- Job: hold the fixed axle of a hub motor up in the notch of an aluminium wheel arm, so that it can neither turn nor tilt.
- Axle: 16 mm, with level flats 14 mm apart and 7.7 mm wide. Its centre line is the datum.
- Arm: 27.6 mm wide, open downward. Its underside lies 6.7 mm below the datum, 0.3 mm above the axle's lower flat. M6 threads 17 mm deep stand 18 mm ahead of and behind the axle.
- Loads: 12 Nm of motor torque about the axle; 24 Nm of tilting from the wheel.
- Room: the arm bends down from 30 mm ahead of the axle. The hub turns 7 mm outside the arm.
- Used near damp floors on an indoor robot.
- Quantity: 300 a year.

Friction alone would let the axle work loose, so the clamp must press on the flat hard enough that the torque cannot rock it. With 4 kN in each M6 screw, 8 kN on a flat 3.9 mm to each side of its middle resists 31 Nm, against 12 Nm from the motor. Along the arm's width the same force resists 8 x 13.8 = 110 Nm of tilting, against 24 Nm.

The clamp is a flat bar, 27.6 x 56 x 8 mm, as wide as the arm. It touches only the axle, because the arm stands back by 0.3 mm, so all of the screws' force reaches the flat.

That force bends it: 4 kN x 18 mm = 72 Nm, or 245 MPa in the middle. S235 would have no margin, so it is S355. It is laser cut, drilled 6.6 mm for the screws, tumbled to take off burrs, and zinc plated.

The model, in CadQuery:

```python
"""Axle clamp. x runs along the axle and z up; z = 0 is the clamp's underside, 15 mm below the axle's centre line."""

import cadquery as cq

ARM_W = 27.6
CLAMP_Y = 18
CLAMP_T = 8

clamp = (
    cq.Workplane("XY")
    .box(ARM_W, 2 * CLAMP_Y + 20, CLAMP_T, centered=(True, True, False))
    .edges("|Z")
    .fillet(4)
    .faces(">Z")
    .workplane(origin=(0, 0, CLAMP_T))
    .pushPoints([(0, CLAMP_Y), (0, -CLAMP_Y)])
    .hole(6.6)
)

result = clamp
```
